Between its jaws a gripper's deck has three 12 mm bores, each for a sprung pusher that may be added later. This part closes the top of one bore: a pusher rod of up to 9 mm must pass, while the 12 mm spring and collar stay in. Two M3 threads stand 12.5 mm to either side of the bore's centre, square to the gripper's radius. Along that radius there is room for 10 mm inward and outward of the centre. The deck can be recessed by up to 3 mm, and fingers pass 1 mm above it. The yearly number is 1,800.

A small flat retainer is enough, since it holds only a spring. I cut it by laser from 2 mm stainless 304, then drill and countersink the screw holes in a jig.

The 10 mm middle hole lets the 9 mm rod through and leaves a 1 mm ledge all round over the 12 mm bore, which stops the collar. The plate is 15 mm wide, within the 20 mm available, and 32 mm long, so that the 6 mm countersinks at 12.5 mm from the centre stay inside its ends. Countersunk M3 screws and a matching recess keep everything below the fingers. R4 corners let an ordinary end mill cut that recess.

The model, in CadQuery:

```python
"""Pusher plate."""

import cadquery as cq

M2_5 = 2.5
M3 = 3
M4 = 4
M5 = 5
M8 = 8
M10 = 10
CLEAR_D = {M2_5: 2.7, M3: 3.2, M4: 4.5, M5: 5.5, M8: 8.4, M10: 10.5}
PLATE_L = 32
PLATE_W = 15
PLATE_T = 2
PLATE_CORNER = 4
PLATE_HOLE_D = 10
PLATE_SCREW_Y = 12.5
PLATE_SINK_D = 6
BOTH = (-1, 1)

plate = (
    cq.Workplane("XY")
    .box(PLATE_W, PLATE_L, PLATE_T, centered=(True, True, False))
    .edges("|Z")
    .fillet(PLATE_CORNER)
)
plate = (
    plate.faces(">Z")
    .workplane(origin=(0, 0, PLATE_T))
    .hole(PLATE_HOLE_D)
    .faces(">Z")
    .workplane(origin=(0, 0, PLATE_T))
    .pushPoints([(0, s * PLATE_SCREW_Y) for s in BOTH])
    .cskHole(CLEAR_D[M3], PLATE_SINK_D, 90)
)

result = plate
```
